A robot's crank pulls a forked rod through this pin, with 8.8 kN at rest and 31 kN at the drive's peak, while the two rock against each other through about 134°. From the middle of the crank's tip, which is 30 mm thick and bored 50 mm, the fork's lugs reach from 19 to 58 mm on each side; each holds a taper roller bearing of 40 mm bore whose 18 mm wide inner ring begins at 27.25 mm, and a 50 mm lip seal between 22 and 27 mm. The pin must stay fixed in the crank and can only be put in from one side; 300 are needed a year.

The bearings and seals set the diameters: 40.03 mm under the inner rings, for a tight fit, and 50 mm under the seal lips. Strength follows easily. With the bearings' middles about 37 mm out, 31 kN bends the pin with about 460 N m, which is 37 MPa at 50 mm.

The seal lips and press fits need a hard, ground surface, so I turn the pin from 42CrMo4, then harden and grind it. It is solid and 92 mm long.

The middle 30 mm measure 50.07 mm and are pressed into the crank, so no key or screw is needed. A collar of 58 mm, 3 mm wide, stops against the tip and sets the position. It fits the 4 mm gap to the lug with 1 mm to spare. The steps at ±27.25 mm are the shoulders for the inner rings. Small chamfers lead the rings on.

The part in build123d (millimetres):

```python
"""Crank shaft."""

from dataclasses import dataclass
from functools import cache
from math import acos, cos, radians, sin, tan
from build123d import *

def oblong(x0, x1, y0, y1, radius=0):
    return [(x0, y0, radius), (x1, y0, radius), (x1, y1, radius), (x0, y1, radius)]


LEAD = 0.8
PRESS = 0.07
SEAT_FIT = 0.03


@dataclass(frozen=True)
class Bearing:
    name: str
    bore: float
    outer: float
    width: float
    cone: float
    cup: float
    race: float
    angle: float
    rollers: int
    grams: tuple
    abutment: float = 0  # the bore that the cage needs in what bears on the cup's thin face


@dataclass(frozen=True)
class Pivot:
    """A pair of taper roller bearings with their seal and cap. In a fork, shims set their preload. Back to back on a pin, a sleeve parts the cups,
    a spacer that is ground to suit parts the cones, and a nut on a tab washer clamps the cones and the spacer solid."""
    size: str
    bearing: Bearing
    seal: tuple
    cap: float
    cap_thick: float
    circle: float
    screw: int
    spigot: float
    cord: float
    shim: float
    sleeve: float = 0
    spacer: float = 0
    nut: tuple = ()
    tab_washer: tuple = ()
    screws: int = 6
    screw_length: int = 12

    @property
    def nose(self):
        return self.spigot - self.shim

    @property
    def cups_end(self):
        return self.spigot + 2 * self.bearing.cup + self.sleeve

    @property
    def shoulder(self):
        return self.cups_end - self.bearing.cup + self.bearing.width

    @property
    def nut_seat(self):
        return self.spigot + self.bearing.cup - self.bearing.width

    @property
    def between_cones(self):
        return self.sleeve + 2 * (self.bearing.width - self.bearing.cone)

    @property
    def groove(self):
        return self.bearing.outer - self.cord - 1

    @property
    def groove_depth(self):
        return GROOVE_LAND + (self.cord + 1) / 2

    @property
    def fork_shoulder(self):
        return self.spigot + self.bearing.width

    def seal_floor(self, cone):
        """The shoulder that the seal stops on, behind a cone that ends at that depth."""
        return cone + 0.25 + self.seal[2]


MIDDLE = Pivot("Middle", Bearing("30208", 40, 80, 19.75, 18, 16, 32.3, 14, 17, (139, 281), 74.2), (50, 72, 5), 110, 9, 96, 6, 11, 2, 0.5, 50, 48, (58, 9, 6), (62, 50, 17.5))
GROOVE_LAND = 1.2
COLLAR = (8, 3)
FORK_NEAR = 234
CRANK_TIP = (161, 191)


def rounded(points, plane=Plane.XY):
    """A face through corners (x, y) or (x, y, radius)."""
    corners = [(Vector(p[0], p[1]), p[2] if len(p) > 2 else 0) for p in points]
    bends = []
    for k, (here, radius) in enumerate(corners):
        back, ahead = (corners[k - 1][0] - here).normalized(), (corners[(k + 1) % len(corners)][0] - here).normalized()
        half = acos(max(-1, min(1, back.dot(ahead)))) / 2
        middle = here + (back + ahead).normalized() * (radius / sin(half) - radius) if radius else None
        bends.append((here + back * (radius / tan(half)), middle, here + ahead * (radius / tan(half))))
    edges = []
    for (start, middle, end), following in zip(bends, bends[1:] + bends[:1]):
        edges += [Edge.make_three_point_arc(start, middle, end)] if middle is not None else []
        edges.append(Edge.make_line(end, following[0]))
    face = Face(Wire(edges))
    return plane.from_local_coords(face if face.normal_at().Z > 0 else -face)


def turned(profile, at=Plane.XY):
    """A half section (radius, height) turned about Z."""
    with BuildPart() as part:
        revolve(rounded(profile, Plane.XZ), Axis.Z)
    return part.part.moved(at.location)


def ring(bore, outer, low, high, at=Plane.XY):
    return turned(oblong(bore / 2, outer / 2, low, high), at)


def stepped(steps, lead=LEAD):
    """The outside of a shaft from (diameter, from, to), rising along Z, with a chamfer on each outer corner."""
    points = []
    for k, (d, low, high) in enumerate(steps):
        below, above = (steps[k - 1][0] if k else 0), (steps[k + 1][0] if k + 1 < len(steps) else 0)
        first, last = (max(0, min(lead, (d - other) / 2 - 0.2)) for other in (below, above))
        points += [(d / 2 - first, low), (d / 2, low + first)] if first else [(d / 2, low)]
        points += [(d / 2, high - last), (d / 2 - last, high)] if last else [(d / 2, high)]
    return points


def bored(steps, lead=LEAD):
    """The inside from (diameter, from, to), rising along Z, with a lead-in at each end."""
    points = [(d / 2, z) for d, low, high in steps for z in (low, high)]
    (r0, z0), (r1, z1) = points[0], points[-1]
    return ([(r0 + lead, z0), (r0, z0 + lead)] if r0 else [points[0]]) + points[1:-1] + ([(r1, z1 - lead), (r1 + lead, z1)] if r1 else [points[-1]])


@dataclass(frozen=True)
class Turned:
    """A lathe piece: its outside and inside, both rising along Z, grooves (root diameter, from, to) in its outside, what is drilled in it, and where its end is threaded."""
    outside: list
    inside: list = None
    grooves: tuple = ()
    features: tuple = ()
    thread: tuple = ()

    def solid(self):
        inside = self.inside or [(0, self.outside[0][1]), (0, self.outside[-1][1])]
        with BuildPart() as part:
            add(turned(self.outside + inside[::-1]))
            for root, low, high in self.grooves:
                add(ring(root, 2 * max(r for r, _ in self.outside) + 2, low, high), mode=Mode.SUBTRACT)
            machine(self.features)
        return part.part


def machine(features):
    for feature in features:
        feature.cut()


def fork_shaft(pivot, hub, face, bore=0):
    """A shaft that is pressed into the middle link up to its collar, and runs in both lugs of a fork."""
    seat_d, land, shoulder = pivot.bearing.bore + SEAT_FIT, pivot.seal[0], face - pivot.fork_shoulder
    end = shoulder + pivot.bearing.cone + 0.75
    return Turned(stepped([(seat_d, -end, -shoulder), (land, -shoulder, -hub), (land + PRESS, -hub, hub), (land + COLLAR[0], hub, hub + COLLAR[1]), (land, hub + COLLAR[1], shoulder), (seat_d, shoulder, end)]),
                  bored([(bore, -end, end)]))


CRANK_MIDDLE = sum(CRANK_TIP) / 2
CRANK_SHAFT = fork_shaft(MIDDLE, CRANK_TIP[1] - CRANK_MIDDLE, FORK_NEAR - CRANK_MIDDLE)
ROLLER_TAPER = 2


@cache
def cone(bearing):
    """The inner ring with its rollers and cage."""
    apex, lean = -bearing.race / tan(radians(bearing.angle)), bearing.angle - ROLLER_TAPER
    low, high = bearing.width - 0.87 * bearing.cone, bearing.width - 0.19 * bearing.cone
    middle, long = ((low + high) / 2 - apex) / cos(radians(lean)), 0.66 * bearing.cone
    ends = [(s * tan(radians(ROLLER_TAPER)), s) for s in (middle - long / 2, middle + long / 2)]
    race = lambda z, angle=lean - ROLLER_TAPER: (z - apex) * tan(radians(angle)) + 0.1
    rib, front = 0.5 * ends[1][0], bearing.width - bearing.cone
    with BuildPart() as inner:
        add(turned([(bearing.bore / 2, front), (race(low) + rib / 3, front), (race(low) + rib / 3, low), (race(low), low), (race(high), high), (race(high) + rib, high), (race(high) + rib, bearing.width), (bearing.bore / 2, bearing.width, 0.6)]))
        with Locations(*[Rot(0, 0, 360 * k / bearing.rollers) * Pos(0, 0, apex) * Rot(0, lean, 0) for k in range(bearing.rollers)]):
            add(turned([(0, ends[0][1]), *ends, (0, ends[1][1])]))
        add(turned([(race(z, lean + a), z) for z, a in ((low - 0.6, 0.3), (low - 0.6, 0.7), (high + 0.6, 0.7), (high + 0.6, 0.3))]))
    return inner.part


result = CRANK_SHAFT.solid()
```
